- Floor of a small robot's turning head; carries everything in it.
- Datum: pan axis on top of the neck's thrust washer (42/33.6); x right, y rear, z up, mm.
- Neck retainer below: sleeve bore 30.25, flange top z −2.9, key 2×1.5 at 45°, 2 mm screws at radius 11.3, at 90°, 190°, 350°.
- Base: deck z −0.5; stop groove in front, radius 24.5, 4.4 wide, end centres ±71.8°, down to z −2.6; stop at ±70°.
- Servo, shaft down: cap 11.8 on the axis, lobe 5.6 at x 6.2; tabs z 5.5, screws x −8.5 and 19.5.
- Carrier plate: 51×2, rear face y −13, foot z 2.3; screws (±14, −9.8) at z 5.5.
- Shell: inside 66×58; six ribs land at z 5, x ±32, y 0 and ±18; catch sills z 3.3, x ±12, front and rear; removable by hand. It comes down 0.6 forward, and the rear catches must draw it back between 4.6 and 3.8 above its seat.
- A 9.9×3.8 harness plug passes in front of the axis.
- 100 N down. 5,000 yearly.

So many neighbours meet here that only a moulding makes sense. I use ABS, with a 2 mm plate and a lip 3 mm high round its edge. The lip stiffens the plate and gives the shell's ribs their landing.

Below, a 30 mm collar takes the retainer. The stop lug, 3.4 mm wide, reaches 1.6 mm below the deck's surface and keeps 0.5 mm off the groove's floor. Four drafted bosses rise to z 5.5 for servo and carrier. Two sockets grip the last 6 mm of the carrier plate at each side.

The shell holds on four barbs, each 7 mm wide and 0.7 mm proud. They lead in at 35° and let go at 50°, so it goes on and comes off by hand. Nothing lies below the barbs, so the mould reaches their catches from underneath without a slide.

The arc slot is 5.4 mm wide. Across the plug's 9.9 mm it still leaves 4.4 mm, enough for the plug's 3.8.

The part in CadQuery (millimetres):

```python
"""Head floor. Its origin is the pan axis on top of the thrust washer; the constants in _Z count from the table, 23 lower."""

import math
import cadquery as cq

WIDTH = 70
DEPTH = 62
CORNER_R = 10
DECK_Z = 22.5
DRAFT = 0.5  # of the lip's inside, the bosses and the harness slot
WALL, RIB, ROOT_R = 2, 1.2, 0.5
CORE_DRAFT = 1  # of the lip's outside, which follows the shell's inside
PLAY = 0.1  # a side, between pieces that locate each other
LEAD_IN = 0.3
BOSS_D = 4.4
PILOT_D = 1.6
FLOOR_Z = 23
FLOOR_LIP, LIP_T = 3, 1.5
BARB_X, BARB_Z, BARB_W = 12, 26.2, 7  # two barbs on the front lip and two on the rear; the shell's walls bow over them
BARB = 0.7
BARB_LAND = 0.2
BARB_LEAD, BARB_CATCH = 35, 50  # to the way of the shell, so that it goes on and comes off by hand
CAM_SHIFT = 0.6  # the shell comes down this far forward; the rear barbs draw it back
SEAT_Z = 28.5  # the bosses under servo and carrier end here
CARRIER_Y = -13  # its rear face
CARRIER_W = 51
CARRIER_GRIP = 6
CARRIER_FOOT_X = 14
CARRIER_FOOT_Y = -9.8
COLLAR_D, COLLAR_BORE = 30, 26.4
FLOAT = 0.4  # between the retainer's flange and the deck
NECK_SCREW_R, NECK_SCREW_ANGLES = 11.3, (90, 190, 350)  # they leave the front free for the harness
SLOT_R0, SLOT_R1, SLOT_ANGLE = 7.7, 13.1, 130  # the harness's arc slot
KEY_W, KEY_H, KEY_ANGLE = 2, 1.5, 45
STOP_R, STOP_W, STOP_DEEP = 24.5, 4.4, 2.1  # the groove in the deck
STOP_HALF, STOP_PLAY = 3, 0.5  # half the lug's angle; the room beside and under it
SERVO_OFFSET = 5.5
CAP_D = 11.8
LOBE_D = 5.6
LOBE_X = 6.2
TAB_HOLES = 28
UNDER_DECK_Z = DECK_Z - WALL
COLLAR_Z = UNDER_DECK_Z - FLOAT
FLOOR_INSET = WALL + 1.5 * PLAY
BARB_Y = DEPTH / 2 - FLOOR_INSET - (BARB_Z - FLOOR_Z) * math.tan(math.radians(CORE_DRAFT))  # the lip's outer face, at the barb's root
BARB_RISE, BARB_NOSE = (BARB / math.tan(math.radians(angle)) for angle in (BARB_CATCH, BARB_LEAD))
SERVO_SCREWS = [(SERVO_OFFSET + side * TAB_HOLES / 2, 0) for side in (-1, 1)]
CARRIER_SCREWS = [(side * CARRIER_FOOT_X, CARRIER_FOOT_Y) for side in (-1, 1)]
NECK_SCREWS = [(NECK_SCREW_R * math.cos(math.radians(a)), NECK_SCREW_R * math.sin(math.radians(a))) for a in NECK_SCREW_ANGLES]


def lean(height):
    """How far a drafted wall moves in over that height."""
    return height * math.tan(math.radians(DRAFT))


def level(z, y=0):
    return cq.Workplane("XY", origin=(0, y, z))


def at(spots, z, shape):
    """Copies of a shape at the spots, at height z."""
    return level(z).pushPoints(spots).eachpoint(lambda loc: shape.moved(loc), True)


def rounded(width, depth, radius):
    return cq.Sketch().rect(width, depth).vertices().fillet(radius)


def boss(length, d=BOSS_D):
    """A drafted boss from its tip at z = 0 down to its root, which runs out in a radius."""
    r = d / 2 + lean(length)
    bulge = ROOT_R * (1 - math.sqrt(0.5))
    return (
        cq.Workplane("XZ")
        .lineTo(d / 2, 0)
        .lineTo(r, ROOT_R - length)
        .threePointArc((r + bulge, bulge - length), (r + ROOT_R, -length))
        .lineTo(0, -length)
        .close()
        .revolve(360, (0, 0, 0), (0, 1, 0))
        .val()
    )


def pilot(depth, way):
    """A screw's pilot hole with its lead-in, from z = 0 along way (1 up, -1 down)."""
    r = PILOT_D / 2 + lean(PILOT_D)
    return (
        cq.Workplane("XZ")
        .polyline([(0, 0), (r + LEAD_IN, 0), (r - lean(LEAD_IN), way * LEAD_IN), (r - lean(depth), way * depth), (0, way * depth)])
        .close()
        .revolve(360, (0, 0, 0), (0, 1, 0))
        .val()
    )


def harness_slot():
    """The arc slot in front of the axis, through which the neck harness passes."""
    reach = 2 * SLOT_R1
    side = reach * math.tan(math.radians(SLOT_ANGLE / 2))
    return (
        cq.Sketch()
        .circle(SLOT_R1)
        .circle(SLOT_R0, mode="s")
        .polygon([(0, 0), (-side, -reach), (side, -reach), (0, 0)], mode="i")
        .vertices()
        .fillet(1.5)
    )


def stop_arc(half_angle, width):
    s, c = math.sin(math.radians(half_angle)), math.cos(math.radians(half_angle))
    inner, outer = STOP_R - width / 2, STOP_R + width / 2
    return (
        cq.Workplane("XY")
        .moveTo(-outer * s, -outer * c)
        .threePointArc((0, -outer), (outer * s, -outer * c))
        .tangentArcPoint((inner * s, -inner * c), relative=False)
        .threePointArc((0, -inner), (-inner * s, -inner * c))
        .tangentArcPoint((-outer * s, -outer * c), relative=False)
        .close()
    )


def gear_cap(play, height):
    """The room for the servo's gear cap."""
    lobe = cq.Workplane("XY").center(LOBE_X, 0).circle(LOBE_D / 2 + play).extrude(height)
    return cq.Workplane("XY").circle(CAP_D / 2 + play).extrude(height).union(lobe)


def at_barbs(profile):
    """A profile, given as (y, z) for the rear, drawn out across each of the four barbs."""
    pair = cq.Workplane("YZ").polyline(profile).close().extrude(BARB_W / 2, both=True).mirror("XZ", union=True)
    return pair.translate((-BARB_X, 0, 0)).union(pair.translate((BARB_X, 0, 0)))


def barb_ways():
    """The room under each barb, through which the mould reaches its catch, in the head floor's coordinates"""
    root = BARB_Z - FLOOR_Z
    return at_barbs([(BARB_Y - lean(root), 0), (BARB_Y + 2, 0), (BARB_Y + 2, root), (BARB_Y, root)])


seat, collar = SEAT_Z - FLOOR_Z, FLOOR_Z - COLLAR_Z
long, deep = WIDTH - 2 * FLOOR_INSET, DEPTH - 2 * FLOOR_INSET
root, nose = BARB_Z - FLOOR_Z, BARB_Z - FLOOR_Z + BARB_RISE + BARB_LAND
top, back = nose + BARB_NOSE * (BARB + CAM_SHIFT) / BARB, deep / 2 - LIP_T

floor = (
    cq.Workplane("XY")
    .placeSketch(rounded(long, deep, CORNER_R - FLOOR_INSET))
    .extrude(WALL + FLOOR_LIP, taper=CORE_DRAFT)
    .faces("<Z").edges().chamfer(0.5)
    .faces(">Z").edges().chamfer(LEAD_IN)
)
floor = floor.cut(  # a lip stays all round
    level(WALL + FLOOR_LIP)
    .placeSketch(rounded(long - 2 * LIP_T, deep - 2 * LIP_T, CORNER_R - FLOOR_INSET - LIP_T))
    .extrude(-FLOOR_LIP, taper=DRAFT)
)

# Four barbs hold the shell; each one's lead-in runs on over the lip
floor = floor.cut(barb_ways()).union(
    at_barbs([(back - lean(WALL + FLOOR_LIP - root), root), (BARB_Y, root), (BARB_Y + BARB, root + BARB_RISE), (BARB_Y + BARB, nose),
              (BARB_Y - CAM_SHIFT, top), (back + lean(top - WALL - FLOOR_LIP), top)])
)

# Collar, with the retainer's bosses and keyway, and the stop lug
keyway = (
    cq.Workplane("XY")
    .box(6, KEY_W + 2 * PLAY, KEY_H + 2 * PLAY, centered=(True, True, False))
    .translate((COLLAR_D / 2, 0, -collar))
    .rotate((0, 0, 0), (0, 0, 1), KEY_ANGLE)
)
floor = (
    floor.union(cq.Workplane("XY").circle(COLLAR_D / 2).extrude(-collar))
    .faces("<Z").edges().chamfer(LEAD_IN)
    .cut(cq.Workplane(obj=cq.Solid.makeCone(COLLAR_BORE / 2 + 0.1, COLLAR_BORE / 2, collar, pnt=cq.Vector(0, 0, -collar))))
    .union(at(NECK_SCREWS, -collar, cq.Solid.makeCone(BOSS_D / 2, BOSS_D / 2 + 0.05, collar)))
    .cut(keyway)
    .cut(at(NECK_SCREWS, -collar, pilot(collar + WALL, 1)))
    .union(stop_arc(STOP_HALF, STOP_W - 2 * STOP_PLAY).extrude(DECK_Z - STOP_DEEP + STOP_PLAY - FLOOR_Z))
)

# Seats of servo and carrier
floor = floor.union(at(SERVO_SCREWS + CARRIER_SCREWS, seat, boss(seat - WALL)))
floor = floor.cut(at(SERVO_SCREWS + CARRIER_SCREWS, seat, pilot(seat - 1, -1)))
sockets = (
    level(WALL, CARRIER_Y - WALL / 2)
    .rect(CARRIER_W + 2 * (PLAY + RIB), WALL + 2 * (PLAY + RIB))
    .rect(CARRIER_W + 2 * PLAY, WALL + 2 * PLAY)
    .extrude(FLOOR_LIP)
    .cut(level(WALL, CARRIER_Y - WALL / 2).rect(CARRIER_W - 2 * CARRIER_GRIP, 10).extrude(FLOOR_LIP))
)
floor = floor.union(sockets).cut(  # the sockets' lead-in
    level(WALL + FLOOR_LIP, CARRIER_Y - WALL / 2)
    .rect(CARRIER_W + 2 * (PLAY + LEAD_IN), WALL + 2 * (PLAY + LEAD_IN))
    .extrude(-2 * LEAD_IN, taper=30)
)

# Openings for the gear cap and the harness
floor = floor.cut(gear_cap(PLAY, WALL + 1))
floor = floor.cut(cq.Workplane("XY").placeSketch(harness_slot()).extrude(WALL, taper=DRAFT))

result = floor
```
